A drone's propeller and the magnets that drive it are joined by this rotating part, at up to 4,500 rpm, 115 N of thrust and 5 N m. Its height counts from the shim on the upper bearing, where its underside rests: the magnet ring, 88 mm outside and 85.2 mm inside, ends 1.5 mm below that, the magnets in it 5 mm below and the fixed coils, 77 mm across, 2 mm below; a shaft 12.5 mm in diameter at its seat carries a 14 mm head from 7 mm above, which centres a 34 mm propeller hub with four M4 screws on a 23 mm circle. Air drawn in under the coils must leave through it, rain falls on it at -20 to +40 °C, and the year's need is 1,600.

Torque should go from the magnets to the propeller without relying on the shaft's press fit. So the propeller screws straight into the bell: 5 N m on four screws at 11.5 mm radius is 109 N each. A 33 mm boss, 7 mm high, gives their threads full depth and the hub a flat seat.

From the boss a disc runs out to the ring, 4.5 mm thick inside and about 2 mm at the rim, as the bending falls off. A spigot of 85.15 mm drops 2.5 mm into the ring to centre the bond. The 12.47 mm bore presses on the shaft by 0.03 mm.

Six vents between radii of 21 and 36 mm let the air out over the coils and leave spokes about 6 mm wide.

Balance needs spigot and bore on one axis, so both are turned in one chucking from 6061-T6. Vents and threads are milled, and the edges are then tumbled and the part anodised.

CAD program (FreeCAD, mm):

```python
"""Motor bell. Its underside, which rests on the shim, lies at z = 31.5."""

import math
import FreeCAD as App
import Part
from FreeCAD import Vector

MOTOR_D = 88
RING_ID = 85.2
RING_TO = 30
BELL_SPIGOT_Z, BELL_BORE, BELL_UNDER, BELL_RIM_TOP, BELL_CROWN, BELL_BOSS_D, BELL_TOP = 27.5, 83, 31.5, 33.5, 36, 33, 38.5
BELL_VENTS = 6
BELL_VENT_R = 28.5
BELL_VENT_W = 15
BELL_VENT_ARC = 16
BELL_HOLE = 12.47
PROP_PCD = 23


def half_section(points):
    """The face that a round piece is revolved from: points are (diameter, z)."""
    corners = [Vector(d / 2, 0, z) for d, z in points]
    return Part.Face(Part.makePolygon(corners + corners[:1]))


BELL_SPIGOT_D = RING_ID - 0.05
BELL_CAP = [(BELL_BOSS_D - 0.8, BELL_TOP), (BELL_BOSS_D, BELL_TOP - 0.4), (BELL_BOSS_D, BELL_CROWN), (MOTOR_D - 2, BELL_RIM_TOP), (MOTOR_D, BELL_RIM_TOP - 1), (MOTOR_D, RING_TO)]
BELL_SPIGOT = [(BELL_SPIGOT_D - 0.8, BELL_SPIGOT_Z), (BELL_SPIGOT_D, BELL_SPIGOT_Z + 0.4), (BELL_SPIGOT_D, RING_TO)]


def circle_of(d, count=4, start=45):
    return [Vector(d / 2 * math.cos(a), d / 2 * math.sin(a), 0) for k in range(count) for a in [math.radians(start + 360 * k / count)]]


PROP_SCREWS = circle_of(PROP_PCD)


def vent(radius, width, arc):
    a = math.radians(arc / 2)
    r = width / 2
    inner, outer = radius - r, radius + r

    def polar(distance, angle):
        return Vector(distance * math.cos(angle), distance * math.sin(angle), 0)

    # the middles of the round ends
    end = polar(radius, a) + polar(r, a + math.pi / 2)
    start = polar(radius, -a) + polar(r, -a - math.pi / 2)
    edges = [
        Part.Arc(polar(outer, -a), polar(outer, 0), polar(outer, a)).toShape(),
        Part.Arc(polar(outer, a), end, polar(inner, a)).toShape(),
        Part.Arc(polar(inner, a), polar(inner, 0), polar(inner, -a)).toShape(),
        Part.Arc(polar(inner, -a), start, polar(outer, -a)).toShape(),
    ]
    return Part.Face(Part.Wire(edges))


slot = vent(BELL_VENT_R, BELL_VENT_W, BELL_VENT_ARC).extrude(Vector(0, 0, BELL_TOP + 1))
bell = half_section([*BELL_CAP, *BELL_SPIGOT[::-1], (BELL_BORE, BELL_SPIGOT_Z), (BELL_BORE, BELL_UNDER), (BELL_HOLE, BELL_UNDER), (BELL_HOLE, BELL_TOP - 0.3), (BELL_HOLE + 0.6, BELL_TOP)]).revolve(Vector(0, 0, 0), Vector(0, 0, 1), 360)
for k in range(BELL_VENTS):
    bell = bell.cut(slot.rotated(Vector(0, 0, 0), Vector(0, 0, 1), 360 * k / BELL_VENTS))
for p in PROP_SCREWS:
    bell = bell.cut(Part.makeCylinder(2, BELL_TOP + 1, p))  # M4

result = bell
Part.show(result)
```
